- Three of these sit on a servo motor's rotor, one before the core and two behind. They hold the core in place along the shaft, serve for balancing, and add at least 0.1 kg cm² of inertia each.
- Shaft seat: 24.04 mm, steel, up to 100 °C. Nothing else holds the rear two.
- The front ring fills the 2.5 mm between a shaft collar and the core. Behind the core, 7 mm are free for two.
- They lie 0.15 mm from the ends of the magnets, which reach out to 52.4 mm diameter, and must not short their field.
- They turn inside a resin bore of 54.6 mm.
- Peak acceleration 29,000 rad/s²; top speed 3000 rpm.
- 60,000 a year.

Ordinary steel so close to the magnets' ends would short part of their field, so the ring is austenitic stainless. It is a flat disc with many holes, which sintering gives in one pressing; only the bore is reamed.

At 52.4 mm diameter it ends level with the magnets and clears the resin by 1.1 mm. With 2.5 mm of thickness it adds about 0.12 kg cm², which takes 29,000 × 1.2e-5 = 0.35 N m to accelerate.

The press fit has to carry that when warm. Austenitic steel grows about 5e-6 per degree more than the shaft, or 24 × 5e-6 × 80 = 0.01 mm at 100 °C. I ream the bore to 23.98 mm, so 0.06 mm of interference cold leaves 0.05 warm, less what the surfaces lose in pressing. Chamfers of 0.5 mm start the ring on its seat. Twelve 3 mm holes at radius 21 are for balancing, far enough out for a small weight to count.

The part in OpenSCAD (millimetres):

```openscad
// End ring.

$fn = 192;

lead_in = 0.5;
core_seat_d = 24;
core_fit = 0.04;
end_ring_d = 52.4;
end_ring_t = 2.5;
balance_r = 21;
balance_d = 3;
balance_holes = 12;
end_ring_fit = 0.06;  // tighter than the core, as the austenitic rings grow more than the shaft when warm
end_ring_bore = core_seat_d + core_fit - end_ring_fit;
eps = 0.01;

// Children repeated evenly round the shaft.
module pattern(count, start = 0) {
    for (k = [0 : count - 1])
        rotate([0, 0, start + 360 * k / count])
            children();
}

// Ring with a lead-in at both ends of the bore.
module ring() {
    rotate_extrude()
        polygon([
            [end_ring_bore / 2 + lead_in, 0],
            [end_ring_d / 2, 0],
            [end_ring_d / 2, end_ring_t],
            [end_ring_bore / 2 + lead_in, end_ring_t],
            [end_ring_bore / 2, end_ring_t - lead_in],
            [end_ring_bore / 2, lead_in]
        ]);
}

difference() {
    ring();
    pattern(balance_holes)
        translate([balance_r, 0, -eps])
            cylinder(d = balance_d, h = end_ring_t + 2 * eps);
}
```
